The robot's column turns through 340° on this foot. Sizes in mm, heights from the reducer's output face.

- **Reducer:** eight M3 threads on 34; its hollow shaft, 18 across, stands 1 proud. Peak torque 28 N m.
- **Column:** tube 100/94, lower end 27.5 up, four radial M3 screws 33 up.
- **Cable tray:** fixed round the foot; 51 hole in its floor, 92 inside its wall, rim 115 across and 22 up. In it a flat cable, 722 long, 20 wide and 1.6 thick, winds and unwinds on the foot like a clock spring. Its inner end is held at 67.5°, 10 up. Its cores rise into the column at radius 31.5, 95°.
- **Home switch:** in the tray's rim, looking up at radius 53.5. Its magnet, 3 across and 2 high, sits at −90° with its face 23 up.

The nearest fixed part stands 60.5 from the axis. Dust must stay out of the tray. We build 20 a year.

One part does three jobs here: it joins reducer and column, winds the cable, and roofs the tray. It is turned from 6061-T6, then drilled from both sides. A PTFE coating lets the cable slide on it.

The hub is 50 mm across and turns freely in the tray's 51 mm hole. Wound tight on it, the cable makes 722/(π × 56.6) − 722/(π × 87.7) = 1.44 turns more than when it lies at the wall. That is over 500°, for the 340° needed. Two 3 mm holes run between the screws into the central bore and take a cable tie.

A 3 mm brim, 115 mm across, covers the tray with a 1 mm gap and holds the magnet. Above it a 93.8 mm spigot centres the column.

The eight screws sit in deep 6 mm counterbores that leave 5 mm to clamp. Each carries 28/(8 × 0.017) = 206 N, which friction under the hub must hold. Coated all over, the part would slip there at peak torque: with 2 kN on each screw, PTFE at a friction of 0.05 to 0.1 holds only 100 to 200 N. The hub's underside and the counterbores are therefore masked before coating. Bare metal at 0.15 holds 300 N, with class 8.8 screws tightened to 1.2 N m. The magnet's seat is masked too, as glue doesn't hold on PTFE. The 20 mm bore clears the reducer's shaft, and the cores rise through an 11 mm hole with a chamfered mouth.

CAD program (OpenSCAD, mm):

```openscad
// Column base. Its hub winds the flat cable, and its brim roofs the lead tray.
// z = 0 is the top of the brim, 26 above the reducer's output face.
// PTFE coated; the hub's underside, the output screws' counterbores and the magnet's seat are masked and stay bare.

$fn = 96;
eps = 0.01;

PITCH_3 = 0.5;
CLEAR_3 = 3.4;
LEAD_IN = 0.5;  // the usual chamfer

TURN_RANGE = [-90, 250];
RIM_THREAD = 8;
REDUCER_OUT = 19;
OUTPUT_CIRCLE = 34;
COLUMN_D = 100;
COLUMN_WALL = 3;
COLUMN_BASE_T = 12;
PLUG_D = COLUMN_D - 2 * COLUMN_WALL - 0.2;
COLUMN_LIP = 1.5;
RIBBON_WIND = 3 * 360 + 67.5;
COLUMN_HUB_D = 50;
COLUMN_HUB_H = 26;
LEAD_ROOF_T = 3;
LEAD_RIM_D = 115;
TURN_HOME_R = 53.5;
COLUMN_WAY = [31.5 * cos(95), 31.5 * sin(95), COLUMN_BASE_T];  // the ribbon's inner end rises here
RIBBON_Z = 29;
RIBBON_TIE_D = 3;
HUB_TIE_Z = RIBBON_Z - REDUCER_OUT - COLUMN_HUB_H;
SHOULDER_FLANGE_T = 5;
HOME_MAGNET = [3, 2];
BORE_R = 10;
PLUG_CHAMFER = 1;

// A hole from the origin down along -z.
module drill(across, depth) {
    translate([0, 0, -depth])
        cylinder(d = across, h = depth + eps);
}

module lead_in(across, size = LEAD_IN) {
    translate([0, 0, -size])
        cylinder(r1 = across / 2, r2 = across / 2 + size + eps, h = size + eps);
}

// A blind metric thread, with its core hole three pitches deeper.
module tap(size, pitch, depth) {
    drill(size, depth);
    drill(size - pitch, depth + 3 * pitch);
}

module magnet_seat() {
    drill(HOME_MAGNET[0] + 0.1, HOME_MAGNET[1]);
}

module body() {
    rotate_extrude($fn = 192)
        polygon([
            [BORE_R, -COLUMN_HUB_H + LEAD_IN],
            [BORE_R + LEAD_IN, -COLUMN_HUB_H],
            [COLUMN_HUB_D / 2 - LEAD_IN, -COLUMN_HUB_H],
            [COLUMN_HUB_D / 2, -COLUMN_HUB_H + LEAD_IN],
            [COLUMN_HUB_D / 2, -LEAD_ROOF_T],
            [LEAD_RIM_D / 2 - LEAD_IN, -LEAD_ROOF_T],
            [LEAD_RIM_D / 2, -LEAD_ROOF_T + LEAD_IN],
            [LEAD_RIM_D / 2, -LEAD_IN],
            [LEAD_RIM_D / 2 - LEAD_IN, 0],
            [COLUMN_D / 2, 0],
            [COLUMN_D / 2, COLUMN_LIP],
            [PLUG_D / 2, COLUMN_LIP],
            [PLUG_D / 2, COLUMN_BASE_T - PLUG_CHAMFER],
            [PLUG_D / 2 - PLUG_CHAMFER, COLUMN_BASE_T],
            [BORE_R + LEAD_IN, COLUMN_BASE_T],
            [BORE_R, COLUMN_BASE_T - LEAD_IN]
        ]);
}

difference() {
    body();

    // output screws, their heads sunk from the top
    for (k = [0 : 7])
        rotate(k * 360 / 8)
            translate([OUTPUT_CIRCLE / 2, 0, COLUMN_BASE_T]) {
                drill(CLEAR_3, COLUMN_BASE_T + COLUMN_HUB_H + eps);
                drill(6, COLUMN_BASE_T + COLUMN_HUB_H - SHOULDER_FLANGE_T);
            }

    // ribbon's way up into the column
    translate(COLUMN_WAY) {
        drill(11, COLUMN_BASE_T + LEAD_ROOF_T + eps);
        lead_in(11, 1.5);
    }

    // rim screws that hold the column
    for (k = [0 : 3])
        rotate(k * 360 / 4)
            translate([COLUMN_D / 2 - COLUMN_WALL, 0, 7])
                rotate([0, 90, 0])
                    tap(3, PITCH_3, RIM_THREAD);

    // home magnet, from below the brim
    rotate(-TURN_RANGE[0])
        translate([-TURN_HOME_R, 0, -LEAD_ROOF_T])
            rotate([180, 0, 0])
                magnet_seat();

    // ribbon tie holes, through the hub's wall
    for (z = [-4, 4])
        rotate(RIBBON_WIND)
            translate([COLUMN_HUB_D / 2, 0, HUB_TIE_Z + z])
                rotate([0, 90, 0])
                    drill(RIBBON_TIE_D, COLUMN_HUB_D / 2);
}
```
